A hose drum has two thin dished flanges, each ending in a raw edge of 1.5 mm sheet at a radius of 349 mm. Rubber spray hose of 21 mm can rub over that edge whenever it is pulled off at a slant, and the thin rim bends if it is knocked. A ring on each flange has to protect the hose and stiffen the rim. The drum turns at up to 66 rpm, with the nearest part outside it 380 mm from its axis. It works in spray and crop chemicals. With two on each drum, 200 rings are needed a year.

Curling the sheet's own edge would need another forming operation and its tool. A separate ring of round wire gives the same smooth edge and is simply rolled and welded on.

The wire is 6 mm S235, four times as thick as the sheet. The hose then meets a 3 mm radius instead of a cut edge, and the rim gains a stiff outer cord. The ring's mean radius is 352 mm, so the wire lies just outside the sheet's edge and covers it. That makes the drum 710 mm over the wire, 25 mm clear of the nearest part outside.

About 2.2 m of wire goes into each ring. The ends meet with a gap of 0.3 mm, which the weld closes and which is dressed smooth. The ring is powder coated with the drum.

CAD program (CadQuery, mm):

```python
"""Drum hoop. A wire that stiffens the flange and covers its cut edge."""

import cadquery as cq

T1 = 1.52
DRUM_D = 710
CUP_R = 198
HOOP_WIRE = 6
DISH = [(0, 0), (CUP_R, 0), (CUP_R, 74), (296, 78), (310, 85), (343, 86), (DRUM_D / 2 - HOOP_WIRE, 89)]  # the face that looks outward
HOOP_WRAP = 359.95
DISH_LIP = (cq.Vector(*DISH[-1]) - cq.Vector(*DISH[-2])).normalized()
HOOP = cq.Vector(*DISH[-1]) + DISH_LIP * (HOOP_WIRE / 2) + cq.Vector(DISH_LIP.y, -DISH_LIP.x) * (T1 / 2)  # the wire lies against the sheet's edge


hoop = (
    cq.Workplane("XZ")
    .moveTo(HOOP.x, 0)
    .circle(HOOP_WIRE / 2)
    .revolve(HOOP_WRAP, (0, 0, 0), (0, 1, 0))
)

result = hoop
```
